A steel box's door, about 2.5 kg, turns on a vertical 4 mm pin, 225 mm long, and this leaf joins the door to the pin, which must turn with it. The hinge also earths the door, so its knuckles must be bare metal. From the pin's axis, the flat inner face of the door's rim lies 2 mm toward the box and runs from 6 to 18 mm toward the door's front, while the box's end wall lies 3.62 mm away on the same side, so the leaf has 1.62 mm between them. The fixed leaf leaves four gaps for knuckles, each 25.6 mm long, centred 25 and 75 mm either side of the pin's middle; an operator may pull the door down with 150 N at up to 399 mm from the axis, and the yearly need is 1,500.

Only 1.62 mm separates the rim from the end wall, so the leaf is 1.52 mm sheet. DC01 steel curls without cracking and welds to the steel door.

The flat runs 16 mm from the axis. It overlaps the rim by 10 mm, enough for the weld, and stops 2 mm short of the door's front sheet. It is tangent to the curl, so it lies flat on the rim without a joggle.

Four knuckles, each 24.4 mm long, leave 0.6 mm to each neighbour, so they do not bind. They are masked, bores included, when the door is painted, because its earth path runs through them and the pin. The curl wraps a little over three quarters of a turn round a 4.0 mm bore. That is the pin's own size, so the knuckles can be crimped to grip it and the turning happens in the other leaf.

CAD program (build123d, mm):

```python
"""Door leaf. The pin's axis is y, with its middle at the origin; the door's front lies toward -x and the box toward -z."""

from math import cos, radians, sin
from build123d import *

SHEET = 1.52
CUT = Mode.SUBTRACT
LENGTH = 490
HINGE_PIN = 4
HINGE_LENGTH = 225
HINGE_EDGE = 10


def swung(point, about, angle):
    """A point (x, z) turned about another; a positive angle takes what is above toward -x."""
    x, z, a = point[0] - about[0], point[1] - about[1], radians(angle)
    return about[0] + x * cos(a) - z * sin(a), about[1] + x * sin(a) + z * cos(a)


def block(xs, ys, z0, z1, mode=Mode.ADD, taper=0, r=0):
    """A rectangle at z0, drawn to z1."""
    with BuildSketch(Plane.XY.offset(z0)) as plan:
        with Locations((sum(xs) / 2, sum(ys) / 2)):
            Rectangle(abs(xs[1] - xs[0]), abs(ys[1] - ys[0]))
        if r:
            fillet(plan.vertices(), r)
    extrude(plan.sketch, z1 - z0, taper=taper, mode=mode)


def span(middle, size):
    return middle - size / 2, middle + size / 2


def rounds(points, d, z0, z1, mode=Mode.ADD, taper=0, plane=Plane.XY):
    """Circles at z0 above a plane, drawn to z1."""
    with BuildSketch(plane.offset(z0)) as plan:
        with Locations(*points):
            Circle(d / 2)
    extrude(plan.sketch, z1 - z0, taper=taper, mode=mode)


def holes(points, d, plane=Plane.XY):
    rounds(points, d, -LENGTH, LENGTH, CUT, plane=plane)


def grid(xs, ys):
    return [(x, y) for x in xs for y in ys]


bore = HINGE_PIN
t = SHEET
width = 16
length = HINGE_LENGTH
count = 9
first = 1
studs = ()

r, pitch = bore / 2, length / count
with BuildPart() as leaf:
    with BuildSketch(Plane.XZ):
        Circle(r + t)
        Circle(r, mode=CUT)
        Polygon((0, 0), swung((0, -width), (0, 0), -75), (0, -width), align=None, mode=CUT)
        with Locations((-width / 2, -r - t / 2)):
            Rectangle(width, t)
    extrude(amount=length / 2, both=True)
    for i in range(1 - first, count, 2):
        block(span(0, bore + 2 * t + 1), span((i + 0.5) * pitch - length / 2, pitch + 0.6), -bore, bore, CUT)
    if studs:
        holes(grid([-HINGE_EDGE], studs), 4)

result = leaf.part
```
